The tail of a small toy robot rolls on a loose 8 mm steel ball, and this part is the side piece that shuts the ball in. Take the ball's centre as datum, with x rearward and z up. The floor is at z = -4. The other half of the tail has a flat joint face through the datum, a hemispherical seat for the ball, and an underside at z = -1.8. It offers two round sockets of 2.4 mm, at least 5 mm deep, at (-4.3, 10.5) and (-10.8, 5.0). Its rear edge slopes from (6.9, -1.8) to (-2.0, 14.6), and this part should not stand out past it. On this part's side, a boss of the robot's body also reaches the joint face. It is 7.1 mm wide, with round ends about (-10.8, 13.8) and (-19.5, 15.5), and this part must clear it. The ball carries at most 1.6 N, must turn freely on dusty floors and must not fall out. The robot sells 60,000 a year.

The ball has to show below and still stay in. I carry the round seat, 4.15 mm in radius, down to the tail's underside. There, 1.8 mm below the centre, the opening is about 7.5 mm across, too small for an 8 mm ball. The ball stands 2.2 mm out and has 0.15 mm of room all round.

The piece is a 2 mm plate with a dome about 1.35 mm thick over the ball. Two pegs, 3.5 mm long with crush ribs, press into the sockets, so the ball goes in first and no screw is needed. Two pegs also stop the cup from turning on its seat. The plate's sloping front edge passes the body's boss with about 0.6 mm to spare.

ABS is stiff enough for 1.6 N. Dome, plate and pegs all draw along one line, so a two-plate mould makes it.

The model, in build123d:

```python
"""Ball cup."""

from functools import cache
from math import copysign, cos, radians, sin, sqrt, tan
from build123d import *

def polar(radius, angle, centre=(0, 0)):
    return centre[0] + radius * cos(radians(angle)), centre[1] + radius * sin(radians(angle))


DRAFT, LEAST_DRAFT = 0.7, 0.5
GRIP, LEAD = 2.5, 3  # pegs and sockets are straight for this length, then taper by this angle
FIRM = 0.09
CAP_PEG = (2.4, 8)
TAIL_BALL_D = 8  # the castor ball in the tail
TAIL_BALL, TAIL_MIDDLE = (78.3, TAIL_BALL_D / 2), 7.8
TAIL_OUTLINE = [(54.5, 12.6, 1), (73, 2.2, 1), (85.2, 2.2, 0.8), (76.3, 18.6, 2), (65, 21), (63, 23.5, 1), (56, 23.5, 1.5)]
TAIL_PEGS = [(74, 14.5), (67.5, 9)]


def outline(points):
    """A polygon; a third number rounds its corner."""
    ends = []
    for before, (x, y, *radius), after in zip(points[-1:] + points[:-1], points, points[1:] + points[:1]):
        p = Vector(x, y)
        a, b = ((Vector(*q[:2]) - p).normalized() for q in (before, after))
        half = radians(a.get_angle(b)) / 2
        ends.append([p + a * (radius[0] / tan(half)), p + (a + b).normalized() * radius[0] * (1 / sin(half) - 1), p + b * (radius[0] / tan(half))] if radius else [p])
    edges = []
    for here, there in zip(ends, ends[1:] + ends[:1]):
        edges += [Edge.make_three_point_arc(*here)] if len(here) > 1 else []
        edges.append(Edge.make_line(here[-1], there[0]))
    face = Face(Wire(edges))
    return face if face.normal_at().Z > 0 else -face


def disc(at, d):
    return Face(Wire.make_circle(d / 2, Plane((*at, 0))))


def hexagon(at, flats):
    return outline([polar(flats / sqrt(3), 60 * k, at) for k in range(6)])


def inset(face, by):
    return Face(face.outer_wire().offset_2d(-by, Kind.INTERSECTION)) if by else face


def prism(sketch, z0, z1, draft=DRAFT):
    """The sketch, true to size at z0, drawn to z1 with draft."""
    solids = []
    for face in sketch.faces():
        solid = Solid.extrude(Pos(0, 0, z0) * face, (0, 0, z1 - z0))
        walls = [f for f in solid.faces() if abs(f.normal_at().Z) < 0.5]
        solids.append(solid.draft(walls, Plane((0, 0, z0), z_dir=(0, 0, z1 - z0)), draft) if draft else solid)
    return solids[0] if len(solids) == 1 else Compound(solids)


def pad(sketches, z0, z1, draft=DRAFT, mode=Mode.ADD):
    add([prism(sketch, z0, z1, draft) for sketch in (sketches if isinstance(sketches, list) else [sketches])], mode=mode)


def post(sketch, z0, z1, draft=LEAST_DRAFT, lead=0.25):
    """A pin that something turns or hangs on, with a lead-in at its tip z1."""
    solid = prism(sketch, z0, z1, draft)
    add(solid.chamfer(lead, None, solid.edges().group_by(Axis.Z)[-1 if z1 > z0 else 0]))


def peg(sketch, z0, z1, free=0):
    """A peg that grips in a socket, whose mouth lies free mm from its root z0."""
    knee = z0 + copysign(free + GRIP, z1 - z0)
    pad(sketch, z0, knee, 0)
    post(sketch, knee, z1, LEAD, 0.2)


def ribbed_peg(at, d, z0, z1, free=0):
    """A peg for a socket of d: six flats leave crush ribs, which grip without splitting the boss."""
    with BuildPart(mode=Mode.PRIVATE) as ribs:
        peg(disc(at, d + FIRM), z0, z1, free)
        pad(hexagon(at, 0.95 * d), z0, z1, 0, Mode.INTERSECT)
    add(ribs.part)


def tail_socket():
    add(Pos(*TAIL_BALL, TAIL_MIDDLE) * Solid.make_sphere(TAIL_BALL_D / 2 + 0.15), mode=Mode.SUBTRACT)


@cache
def make_ball_cup():
    """The tail's inner half, which shuts the ball in.

    Drawn in side view: X runs rearward, Y up, and Z across the robot, toward the tail's other half. The ball's centre, the brief's datum, is at (78.3, 4, 7.8).
    """
    with BuildPart() as cup:
        plate = outline(TAIL_OUTLINE) & outline([(63, 0), (90, 0), (90, 17), (73.6, 17), (63, 9.6)])
        pad(plate, TAIL_MIDDLE, TAIL_MIDDLE - 2)
        add((Pos(*TAIL_BALL, TAIL_MIDDLE) * Solid.make_sphere(TAIL_BALL_D / 2 + 1.5)) & prism(inset(plate, 0.1), TAIL_MIDDLE - 1, 0))
        for at in TAIL_PEGS:
            ribbed_peg(at, CAP_PEG[0], TAIL_MIDDLE, TAIL_MIDDLE + 3.5)
        tail_socket()
    return cup.part


result = make_ball_cup()
```
